Three servos steer a helicopter's rotor through a ring that doesn't spin. Your part is that ring. It surrounds a ball bearing, 30 × 42 × 7, and must hold the bearing's outer ring against push and pull.

Take the bearing's underside and axis as datum. The three servo rods end in balls, 120° apart, 38 mm from the axis and 5 mm up. A ball stands 5 mm off its seat, facing outward, on an M2 screw that reaches 4 mm in. Each rod acts upright with up to 100 N. One arm's screw also holds a second ball, 46 mm from the axis, for the scissors that keep the ring from turning.

The spinning ring inside the bearing is 33 mm across just above it. From 10.5 mm up it widens to 39 mm, and it must not be touched. Nor may what turns with it: link ends 23 mm from the axis, which lean with their rods and hang down to 9.8 mm up, and a circlip under the bearing, which reaches 19.3 mm from the axis. M3 screws and washers, 9 mm across and 0.8 thick, are to hand. 25 a year.

The ring is milled from below in 6061 aluminium, so the bearing's seat and the screws' threads come from one set-up. It is 8.5 mm high and 48 across, which leaves 3 mm of wall round the bearing and 2 mm of air under the spinning ring's wide part. Under the link ends it leaves 1.3 mm, however they lean.

The seat is 41.99 mm and 7 deep, a light press. Above it a 1.5 mm lip with a 39 mm opening stops the outer ring. Below, three M3 screws stand on a 49 mm circle, in small ears between the arms. Their washers overlap the outer ring by 1 mm and shut the bearing in. They clear the circlip by 0.7 mm.

Three arms, 7 mm wide, end 33 mm from the axis, so that the balls come to 38. A rod's 100 N on a 14 mm lever gives 1.4 N m at the arm's root, about 17 MPa in its 7 × 8.5 mm section. Radii of 3.5 mm ease the corners there. The M2 threads, 7 mm deep, are tapped in a jig.

CAD program (FreeCAD, mm):

```python
"""Swash outer ring. The 6806 is pressed in from below against a lip; three screws with washers shut it in.
Z is the bearing's axis, and z = 0 lies 14.5 mm above the bearing's underside."""

import math
import FreeCAD as App
import Part
from FreeCAD import Vector

PITCH = {2: 0.4, 3: 0.5, 4: 0.7, 5: 0.8, 6: 1.0}
BEARINGS = {"684": (4, 9, 4), "685": (5, 11, 5), "686": (6, 13, 5), "688": (8, 16, 5), "6800": (10, 19, 5), "6802": (15, 24, 5),
            "6901": (12, 24, 6), "6806": (30, 42, 7), "MR105": (5, 10, 4)}  # bore, outside, width
SEATS = {code: (bore, outside - 0.01, width) for code, (bore, outside, width) in BEARINGS.items()}  # a light press; every outer ring is also set with retaining compound
BALL_FOOT = 5
SWASH_OUT = 38
SWASH_DROP = 9.5
SWASH_LIP, SWASH_FOOT, KEEPER_PCD = -6, -14.5, 49  # top and underside of the outer ring, and the screws under its bearing
Z = Vector(0, 0, 1)


def polar(radius, angle):
    return Vector(radius * math.cos(math.radians(angle)), radius * math.sin(math.radians(angle)), 0)


def arc(centre, start, end):
    """The shorter arc about centre."""
    middle = (start - centre) + (end - centre)
    middle.normalize()
    return Part.Arc(start, centre + middle * (start - centre).Length, end).toShape()


def drilled(spots, way, d, depth):
    return [Part.makeCylinder(d / 2, depth, p, way) for p in spots]


def reamed(spots, way, d, depth):
    """Reamed or bored, with a lead-in."""
    return drilled(spots, way, d, depth) + [Part.makeCone(d / 2 + 0.3, d / 2, 0.3, p, way) for p in spots]


def tapped(spots, way, size, depth, through=False):
    """A blind one is drilled three pitches deeper than its thread."""
    tools = drilled(spots, way, size, depth)
    if not through:
        tools += drilled(spots, way, size - PITCH[size], depth + 3 * PITCH[size])
    return tools


def circle_of(count, pcd, z=0, first=45):
    return [polar(pcd / 2, first + 360 / count * k) + Z * z for k in range(count)]


SWASH_ARMS = (90, 210, 330)
KEEPERS = circle_of(3, KEEPER_PCD, SWASH_FOOT, SWASH_ARMS[0] + 60)

reach, high = SWASH_OUT - BALL_FOOT, SWASH_LIP - SWASH_FOOT
rim, half_arm, boss, fillet = 24, 3.5, 4, 3.5

# Centres of the fillets: along the arm, and as an angle from the keeper screw
orbit = rim + fillet
along = math.sqrt(orbit ** 2 - (half_arm + fillet) ** 2)
keeper_radius = KEEPER_PCD / 2
turn = math.degrees(math.acos((orbit ** 2 + keeper_radius ** 2 - (boss + fillet) ** 2) / (2 * orbit * keeper_radius)))

# The outline runs anticlockwise, from keeper to arm and on to the next keeper
edges = []
for angle in SWASH_ARMS:
    out = polar(1, angle)
    for side in (-1, 1):
        across = polar(1, angle + 90 * side)
        keeper = polar(keeper_radius, angle + 60 * side)
        arm_fillet = out * along + across * (half_arm + fillet)
        keeper_fillet = polar(orbit, angle + (60 - turn) * side)

        points = [
            out * reach,
            out * reach + across * half_arm,
            out * along + across * half_arm,
            arm_fillet * (rim / orbit),
            keeper_fillet * (rim / orbit),
            keeper + (keeper_fillet - keeper) * (boss / (boss + fillet)),
            polar(keeper_radius + boss, angle + 60 * side),
        ]
        centres = [None, None, arm_fillet, Vector(0, 0, 0), keeper_fillet, keeper]  # None for a straight edge
        if side == -1:
            points.reverse()
            centres.reverse()
        for start, end, centre in zip(points, points[1:], centres):
            if centre is None:
                edges.append(Part.LineSegment(start, end).toShape())
            else:
                edges.append(arc(centre, start, end))

plan = Part.Face(Part.Wire(edges))
plan.translate(Z * SWASH_FOOT)
ring = plan.extrude(Z * high).removeSplitter()

foot = Vector(0, 0, SWASH_FOOT)
tools = drilled([foot], Z, 39, high)
tools += reamed([foot], Z, *SEATS["6806"][1:])
tools += tapped(KEEPERS, Z, 3, high, through=True)
for angle in SWASH_ARMS:
    way = polar(1, angle)
    tools += tapped([way * reach - Z * SWASH_DROP], way * -1, 2, 7)
for tool in tools:
    ring = ring.cut(tool)

result = ring.removeSplitter()
Part.show(result)
```
